- Forms the side of a carrier's sheet-metal engine housing, round a large door. 120 a year.
- Datum: foot of the rear wall's outer face; x forward, z up, in mm.
- Inside of the roof sheet: level at z 734, sloping from (784, 734) to (1128, 435), then straight down. Its bends have a 4 mm inner radius.
- The rear wall's side strip ends at x 38.
- Door corners: (90, 36), (1095, 36), (1095, 400), (766, 686), (90, 686). The door weighs about 12 kg and must swing freely.
- Hinge blocks, 24 high and 50 long, are welded on just below and above the door at x 106. The latch's keeper goes in front of the door.
- Feet are welded along the lower edge.
- Outdoors, with engine vibration.

Everything round the door lies in one plane, so the frame is one flat sheet with a window. Cut in one piece, it holds the door's gap true; strips welded at the corners would pull out of square.

The outer edge follows the inside of the roof sheet, with the same 4 mm radius at both knees, so the two fit edge to edge for welding. The rear edge starts at x 41 and leaves a 3 mm seam to the wall's strip. The window is the door's outline plus 3 mm all round.

What remains is 33 mm below the door, 45 mm above it and along the slope, 46 mm behind and 30 mm in front. The 24 mm hinge blocks lie on the lower and upper strips, all but 1 mm. I use 3 mm DC01, since these narrow strips carry the door's weight. The piece is flat, so it serves either side of the housing.

The part in CadQuery (millimetres):

```python
"""Side frame, drawn flat: x and y are the brief's x and z from the same datum, and z = 0 is the middle of the sheet's thickness."""

import math
import cadquery as cq

LENGTH = 2950
FRAME_TOP = 660
PLATE = 4
DECK_TOP = FRAME_TOP + PLATE
HOOD_X = 1820
ROOF_Z, SLOPE_X, NOSE_Z, SKIN, HOOD_BEND = 1400, 2605, 1100, 2, 4
SLOPE = math.degrees(math.atan2(ROOF_Z - NOSE_Z, LENGTH - SLOPE_X))
CORNER_STRIP, CORNER_SEAM, SIDE_T = 38, 3, 3
DOOR_REAR, DOOR_FRONT, DOOR_UNDER, DOOR_TOP, DOOR_KNEE = 1910, 2915, 700, 1350, 2586
DOOR_GAP = 3
WALL_HEIGHT = ROOF_Z - SKIN - DECK_TOP
DOOR_OUTLINE = [(x - HOOD_X, z - DECK_TOP) for x, z in [(DOOR_REAR, DOOR_UNDER), (DOOR_FRONT, DOOR_UNDER),
                (DOOR_FRONT, DOOR_TOP - (DOOR_FRONT - DOOR_KNEE) * math.tan(math.radians(SLOPE))), (DOOR_KNEE, DOOR_TOP), (DOOR_REAR, DOOR_TOP)]]


def housing_outline(rear, under):
    """What lies inside roof, slope and nose, seen from the side."""
    nose, slope = LENGTH - HOOD_X - SKIN, math.radians(SLOPE)
    knees = [(nose, NOSE_Z - DECK_TOP - SKIN * math.tan(math.pi / 4 - slope / 2)), (SLOPE_X - HOOD_X - SKIN * math.tan(slope / 2), WALL_HEIGHT)]
    at_nose, at_roof = [cq.selectors.NearestToPointSelector((*knee, 0)) for knee in knees]
    return (
        cq.Sketch()
        .polygon([(rear, under), (nose, under), *knees, (rear, WALL_HEIGHT), (rear, under)])
        .vertices(at_nose + at_roof)
        .fillet(HOOD_BEND)
        .reset()
    )


def door_shape(grow):
    return cq.Workplane("XY").polyline(DOOR_OUTLINE).close().offset2D(grow, "intersection")


door = door_shape(DOOR_GAP).extrude(SIDE_T / 2, both=True)

result = (
    cq.Workplane("XY")
    .placeSketch(housing_outline(CORNER_STRIP + CORNER_SEAM, 0))
    .extrude(SIDE_T / 2, both=True)
    .cut(door)
)
```
